- Insulates the copper in one winding slot of a motor's steel core.
- Slot, measured from the motor's axis: 13.1 mm wide at radius 43.8, 19.1 mm wide at radius 55; corner radii 0.5 inside and 1.25 at the back.
- Toward the rotor the slot opens between two pole shoes. The mouth reaches 2.5 mm to one side of the slot's middle and 4.9 mm to the other.
- Length: 150 mm of core, with a 2.5 mm plastic plate on each end that has the same slot.
- Enamelled wire of 1.12 mm is laid in by a needle through the mouth. A flat strip, 12.2 mm wide, then closes the slot from inside.
- 325 V supply; winding insulation is class F, 155 °C. Varnished afterwards.
- 36,000 a year.

No wire may touch bare steel, and that includes the backs of the pole shoes. A plain U would leave those bare, so this liner also turns in under both shoes.

It is a 0.25 mm PET laminate of class F, cut with a steel-rule die and folded hot over a form, first the lips and then the flanks. The thin sheet leaves the slot to the copper.

The lips stop 3 mm apart, which leaves the needle its way in. The closing strip goes behind them and laps each by (12.2 − 3) / 2 = 4.6 mm, so the slot is closed without a gap facing the shoes.

Its bends follow the slot's corners, 1.25 at the back and 0.5 at the shoes. At 155 mm long it runs through both end plates, so the core's sharp edges are covered too. The section is symmetrical, although the mouth is not: one liner fits all twelve slots.

The model, in FreeCAD:

```python
"""Slot liner. Lies on the slot's back and flanks and turns in under both pole shoes; the slot points along +x."""

import math
import FreeCAD as App
import Part
from FreeCAD import Vector

CORE_L = 150
POLES, POLE_W, SLOT_IN, SLOT_OUT, SLOT_R, SHOE_R = 12, 10, 43.8, 55, 1.25, 0.5
LINER_T = 0.25
LINER_MOUTH = 3
PLATE_T = 2.5
WOUND_L = CORE_L + 2 * PLATE_T


def lean(depth, draft):
    return depth * math.tan(math.radians(draft))


def outline(corners):
    """A face through corners (x, y) or (x, y, radius)."""
    points = [Vector(c[0], c[1], 0) for c in corners]
    turns = []
    for i, (corner, point) in enumerate(zip(corners, points)):
        if len(corner) < 3:
            turns.append([point])
            continue
        radius = corner[2]
        before = (points[i - 1] - point).normalize()
        after = (points[(i + 1) % len(points)] - point).normalize()
        inward = (before + after).normalize()
        half_angle = before.getAngle(after) / 2
        setback = radius / math.tan(half_angle)
        middle = point + inward * (radius / math.sin(half_angle) - radius)
        turns.append([point + before * setback, middle, point + after * setback])

    edges = []
    for i, turn in enumerate(turns):
        edges.append(Part.LineSegment(turns[i - 1][-1], turn[0]).toShape())
        if len(turn) == 3:
            edges.append(Part.Arc(*turn).toShape())
    return Part.Face(Part.Wire(edges))


POLE_STEP = 360 / POLES


def slot_half(u, inset=0):
    """Half a slot's width at the distance u from the axis."""
    return lean(u, POLE_STEP / 2) - (POLE_W / 2 + inset) / math.cos(math.radians(POLE_STEP / 2))


back, lip, mouth = SLOT_OUT - LINER_T, SLOT_IN + LINER_T, LINER_MOUTH / 2
half = [(SLOT_OUT, slot_half(SLOT_OUT), SLOT_R), (SLOT_IN, slot_half(SLOT_IN), SHOE_R), (SLOT_IN, mouth), (lip, mouth),
        (lip, slot_half(lip, LINER_T), SHOE_R - LINER_T), (back, slot_half(back, LINER_T), SLOT_R - LINER_T)]
other_half = [(u, -v, *radius) for u, v, *radius in half[::-1]]
liner = outline(half + other_half).extrude(Vector(0, 0, WOUND_L))

result = liner
Part.show(result)
```
